Closes the mouth of an actuator's aluminium tube, guides the rod and carries its seal. Datum: the tube's end face, z inward.

1. Tube: counterbore 50 mm, down to four ribs at z 28.5 that reach in to radius 19.2. The wall there is 2 mm, too thin to thread; the shop has a staking press that can push in 1 mm.
2. Rod: 29.9 mm, sliding 406 mm.
3. Bought rod seal: 30 × 38, body 4 mm wide, lip standing 3 mm out of it.
4. The joint with the tube must be watertight.
5. Along the rod it takes only the seal's drag; the stroke ends elsewhere.
6. Pool water, IP65.
7. Moulds open straight, without side slides.
8. 4,000 a year.

Acetal slides well on steel and takes up little water, so the cap is its own bearing and needs no bush. The rod runs in a bore of 30.2 mm, 20 mm long, which opens slightly inward with the mould's 0.5° draft.

A solid plug would sink as it cools. The cap is therefore a 2.5 mm sleeve and a 3.5 mm outer wall, joined by a 3 mm web and six ribs, with shallow pockets in front.

It is 26 mm long and sits on the tube's ribs, 2.5 mm below the end. A step 2 mm deep round its front edge, 47.8 mm across, lets dimples staked in the tube wall land in front of it and hold it.

The grooves for the rod seal and for a 1.5 mm O-ring are undercuts that a straight mould can't release, so both are turned afterwards. The seal snaps in past a 36 mm mouth.

The model, in CadQuery:

```python
"""Front cap.

Here z = 0 is the cap's front face, 2.5 mm inside the tube's end, and z points outward: a depth from the tube's end is 2.5 - z.
"""

from math import radians, tan
import cadquery as cq

STEP_DRAFT = 3
GROOVE_W = 2
GROOVE_DEEP = 1.15
MOUTH_BORE = 50
DIMPLE_D = 3
DIMPLE = 1
DIMPLE_EDGE = 3
CAP_L, CAP_NOSE, CAP_SUNK, CAP_PLAY, CAP_WALL, CAP_SLEEVE, CAP_WEB, MOULD_DRAFT = 26, 2, 2.5, 0.2, 3.5, 2.5, 3, 0.5
CAP_RING_Z, CAP_REBATE = -21, DIMPLE_EDGE + DIMPLE_D / 2 - CAP_SUNK  # the O-ring's groove, and the step that the dimples hold
WIPER_D = 38
WIPER_W = 4
WIPER_MOUTH = 36
WIPER_Z = -5.5
WIPER_DEEP = 5.7
ROD_D = 29.9
GUIDE_FIT = 0.15
RIB_W = 1.5


def spin(profile):
    """Revolves (r, z) points about z."""
    return cq.Workplane("XZ").polyline(profile).close().revolve(360, (0, 0), (0, 1))


def band(inner, outer, start, length):
    return spin([(inner / 2, start), (outer / 2, start), (outer / 2, start + length), (inner / 2, start + length)])


def cut_ribs(ring, start, end, draft):
    """Leaves six ribs standing in a ring-shaped pocket, wider toward the end by their draft."""
    near = RIB_W / 2
    far = near + abs(end - start) * tan(radians(draft))
    bar = (
        cq.Workplane("YZ")
        .polyline([(-near, start), (near, start), (far, end), (-far, end)])
        .close()
        .extrude(MOUTH_BORE / 2, both=True)
    )
    for angle in (0, 60, 120):
        ring = ring.cut(bar.rotate((0, 0, 0), (0, 0, 1), angle))
    return ring


def cap_moulding():
    r, guide, web, lean = MOUTH_BORE / 2 - CAP_PLAY / 2, ROD_D / 2 + GUIDE_FIT, -WIPER_DEEP - CAP_WEB, tan(radians(MOULD_DRAFT))

    deep = (CAP_L + web) * 2 * lean
    hollow = spin([(guide + CAP_SLEEVE, -CAP_L), (r - CAP_WALL, -CAP_L), (r - CAP_WALL - deep, web), (guide + CAP_SLEEVE + deep, web)])
    hollow = cut_ribs(hollow, -CAP_L, web, MOULD_DRAFT)

    step = WIPER_DEEP * tan(radians(STEP_DRAFT))
    inner, outer = WIPER_D / 2 + 1.5, r - 2.3
    pockets = spin([(inner, 0), (outer, 0), (outer - step, -WIPER_DEEP), (inner + step, -WIPER_DEEP)])
    pockets = cut_ribs(pockets, 0, -WIPER_DEEP, STEP_DRAFT)

    return (
        spin([(guide + (CAP_L - WIPER_DEEP) * lean, -CAP_L), (r - 1, -CAP_L), (r, CAP_NOSE - CAP_L), (r - (CAP_L - CAP_NOSE) * lean, 0),
              (WIPER_MOUTH / 2 + WIPER_DEEP * lean, 0), (WIPER_MOUTH / 2, -WIPER_DEEP), (guide, -WIPER_DEEP)])
        .cut(hollow)
        .cut(band(MOUTH_BORE - 2 * DIMPLE - CAP_PLAY, MOUTH_BORE, 0, -CAP_REBATE))
        .cut(pockets)
    )


result = (
    cap_moulding()
    .cut(band(MOUTH_BORE - 2 * GROOVE_DEEP, MOUTH_BORE, CAP_RING_Z, GROOVE_W))
    .cut(band(ROD_D, WIPER_D, WIPER_Z, WIPER_W))
)
```
